A robot's arm is raised by a worm stage, and this is its worm. The arm must stay up when the power is off.

It drives a bronze wheel: 30 teeth, module 1.5, 14 mm wide, cut for a right-hand single-start worm of 18 mm pitch diameter, 31.5 mm from the wheel's axis. From the point opposite the wheel's centre, two 7902 bearings (15 × 28 × 7) lie from 20 to 27 mm on either side and take thrust both ways.

The gear motor's face is at +47 mm, with a boss that reaches to 45 mm. Its 8 mm shaft is 18 mm long, with a 3 mm key from 4.5 to 16.5 mm off that face. Between bearing and motor the way is 16 mm across.

The wheel delivers up to 30 N m; the motor turns at 150 rpm and gives up to 3 N m. It runs in grease. Ten a year.

With one start on 18 mm the lead angle is 4.8 degrees. The wheel can't drive the worm back while friction stays above tan 4.8 × cos 20 = 0.08. Greased steel on bronze usually has 0.1 or more at rest, and that holds the arm. Sliding or shaken, it can fall to 0.05. Then 30 N m at the wheel turns the worm with about 0.36 N m, and only the gear motor's own drag resists. So the arm must be tried at full load, shaken and with the power off, before anyone works under it. If it creeps, the motor needs a brake.

At 30 N m the thrust is 30 / 0.0225 = 1,330 N. Together with the teeth's side forces it bends the worm by about 12 N m. On the 14 mm root that is some 45 MPa, easy for 42CrMo4, which also wears well against bronze.

The thread is 24 mm long. Its full height reaches 8.6 mm to either side of the middle, past the 1.5 / tan 20 = 4 mm over which the teeth touch there. Its ends are chamfered at 45 degrees to leave no feather edge. Collars at 20 mm on both sides pass the thrust to the bearings on 15 mm journals.

Toward the motor a 14.8 mm neck ends at 44 mm, 1 mm short of the boss. Its 8.05 mm socket lets the keyed shaft float, so motor and bearings don't fight over the centre. A cross hole gives the keyway's slotting tool its run-out. The rest is turned from both ends of one bar.

CAD program (CadQuery, mm):

```python
"""Shoulder worm."""

import math
import cadquery as cq

MOTOR_KEY = (3, 1.4)  # DIN 6885, for the 8 mm shaft: width, depth in the hub
LEAD = 0.5  # lead-in chamfer
NIP = 0.01
SOCKET_PLAY = 0.05  # a keyed motor shaft floats in its socket
ARM_SET = (1.5, 30, 18, 14)
CASE_L = 35
WORM_SEAT = 27
ADAPTER_L = 12

KEYWAY_END = 15  # from the motor's face
WORM_THREAD = 12
SHOULDER_MOTOR = CASE_L + ADAPTER_L

module, _, d, _ = ARM_SET
tip, root = d / 2 + module - 0.1, d / 2 - 1.2 * module - 0.2
shoulder = WORM_SEAT - 7
end = SHOULDER_MOTOR - 3
seat = (15 + NIP) / 2
socket = 4 + SOCKET_PLAY / 2


def spun(points):
    """(radius, z) points revolved about Z."""
    return cq.Workplane("XZ").polyline(points).close().revolve(360, (0, 0), (0, 1))


def worm_groove(reach):
    """Turns of a right-hand 40 degree groove; its middle passes +X at z = 0."""
    lead, bottom, top = math.pi * module, d / 2 - 1.2 * module, d / 2 + module + 0.2
    low, high = (lead / 4 + (r - d / 2) * math.tan(math.radians(20)) for r in (bottom, top))
    turn = (
        cq.Workplane("XZ")
        .polyline([(bottom, -low), (top, -high), (top, high), (bottom, low)])
        .close()
        .sweep(cq.Workplane(obj=cq.Wire.makeHelix(lead, lead, d / 2)), isFrenet=True)
    )
    count = math.ceil(reach / lead + 0.5)
    return [turn.translate((0, 0, k * lead)) for k in range(-count, count)]


# A worm between two 7902 bearings, with a socket for a keyed 8 mm motor shaft. The thread's middle is at z = 0.
shaft = spun([
    (0, -shoulder - 7),
    (seat - LEAD, -shoulder - 7),
    (seat, -shoulder - 7 + LEAD),
    (seat, -shoulder),
    (9, -shoulder),
    (9, -shoulder + 1.5),
    (root, -shoulder + 1.5),
    (root, shoulder - 1.5),
    (9, shoulder - 1.5),
    (9, shoulder),
    (seat, shoulder),
    (seat, shoulder + 7.5),
    (7.4, shoulder + 8),
    (7.4, end - LEAD),
    (7.4 - LEAD, end),
    (socket + 0.3, end),
    (socket, end - 0.3),
    (socket, end - 17),
    (0, end - 19.4),
])

# A blind keyway toward +X in the motor shaft's socket, and the hole that the slotting tool runs out in.
width, depth = MOTOR_KEY
keyway_z = SHOULDER_MOTOR - KEYWAY_END
keyway = cq.Workplane("XY", origin=(0, 0, keyway_z)).box(
    8 / 2 + depth, width, KEYWAY_END, centered=(False, True, False)
)
runout = cq.Workplane("YZ", origin=(9, 0, keyway_z)).circle((width + 1) / 2).extrude(-8)
shaft = shaft.cut(keyway).cut(runout)

# Both ends are chamfered at 45 degrees down to the relief, so that the thread runs out with no feather edge.
crest = WORM_THREAD - (tip - root)
thread = spun([
    (0, -WORM_THREAD),
    (root, -WORM_THREAD),
    (tip, -crest),
    (tip, crest),
    (root, WORM_THREAD),
    (0, WORM_THREAD),
])
for turn in worm_groove(WORM_THREAD):
    thread = thread.cut(turn)

result = shaft.union(thread)
```
